A servo motor in a robot's forearm drives a 92-tooth wheel of module 2 through this pinion, with 128 mm between the axes, 9.5 Nm rated, 24 Nm at peak and about 4,230 rpm, in grease. Measured from the motor's flange, its shaft is Ø24 and 55 mm long with a key 8 mm wide that stands 3 mm proud from 9 to 52 mm, and the wheel's teeth lie from 23 to 37 mm; motor and pinion go in and out together through a Ø92 opening. The maker builds 500 a year and has no machine for finishing hardened teeth.

With 128 mm between axes at module 2, the pair has 128 teeth, so the pinion has 36. Its tip diameter of 76 mm passes the Ø92 opening.

The pinion is 32 mm long and sits 6 mm from the flange. Its teeth are 16 mm wide, from 22 to 38 mm, and overlap the wheel's by 1 mm at each side, so a small error in place loses no contact.

The other 16 mm is a Ø46 hub. An M6 hole through it opens over the keyway, and its set screw presses on the key and keeps the pinion from creeping along the shaft.

Tooth force is only 24 / 0.036 = 670 N, but the pitch line runs at 16 m/s, so noise and wear ask for fine flanks. The part is 16MnCr5: turned, hobbed, broached and case-hardened, with 0.025 mm left on each flank for honing outside.

The model, in CadQuery:

```python
"""J6 pinion. z = 0 is the hub's end, 6 mm from the motor's flange, and z points away from the motor."""

import math
import cadquery as cq

PRESSURE_ANGLE = 20
BACKLASH = 0.08


def flank(module, teeth, radius, backlash=BACKLASH):
    """Half the angle that an involute tooth fills at this radius, in radians."""
    pitch = module * teeth / 2
    pressure = math.radians(PRESSURE_ANGLE)
    involute = lambda a: math.tan(a) - a
    return (math.pi * module / 2 - backlash) / 2 / pitch + involute(pressure) - involute(math.acos(min(pitch * math.cos(pressure) / radius, 1)))


def toothed(module, teeth, level):
    """The gear's outline at this level, with an arc for each flank."""
    pitch = module * teeth / 2
    side = [(r, flank(module, teeth, r)) for r in (pitch - 1.25 * module, pitch - 0.1 * module, pitch + module)]
    outline = cq.Workplane("XY", origin=(0, 0, level))
    for k in range(teeth):
        for hand in (-1, 1):
            turns = [(r, 2 * math.pi * k / teeth + hand * a) for r, a in side[::-hand]]
            first, middle, last = [(r * math.cos(a), r * math.sin(a)) for r, a in turns]
            if k == 0 and hand == -1:
                outline = outline.moveTo(*first)
            else:
                outline = outline.lineTo(*first)
            outline = outline.threePointArc(middle, last)
    return outline.close()


WRIST_MODULE = 2
PINION_TEETH = 36
WRIST_SHAFT = 24
WRIST_KEY = (8, 15.3)
PINION_SCREW_Z = 8
PINION_SCREW = 6
HUB = 46
LENGTH = 32
FACE = 16
CHAMFER = 0.5

hub = (
    cq.Workplane("XY")
    .circle(HUB / 2)
    .circle(WRIST_SHAFT / 2)
    .extrude(LENGTH)
    .faces("<Z")
    .edges()
    .chamfer(CHAMFER)
    .faces(">Z")
    .edges(cq.selectors.RadiusNthSelector(0))
    .chamfer(CHAMFER)
)

# the rim overlaps the hub's wall
rim = (
    toothed(WRIST_MODULE, PINION_TEETH, LENGTH - FACE)
    .moveTo(0, 0)
    .circle((HUB + WRIST_SHAFT) / 4)
    .extrude(FACE)
)

width, reach = WRIST_KEY
keyway = cq.Workplane("XY", origin=(0, 0, -1)).center(reach / 2, 0).rect(reach, width).extrude(LENGTH + 2)

screw = (
    cq.Workplane("YZ", origin=(reach - 1, 0, PINION_SCREW_Z))
    .circle(PINION_SCREW / 2)
    .extrude(HUB / 2 - reach + 2)
)

result = hub.union(rim).cut(keyway).cut(screw)
```
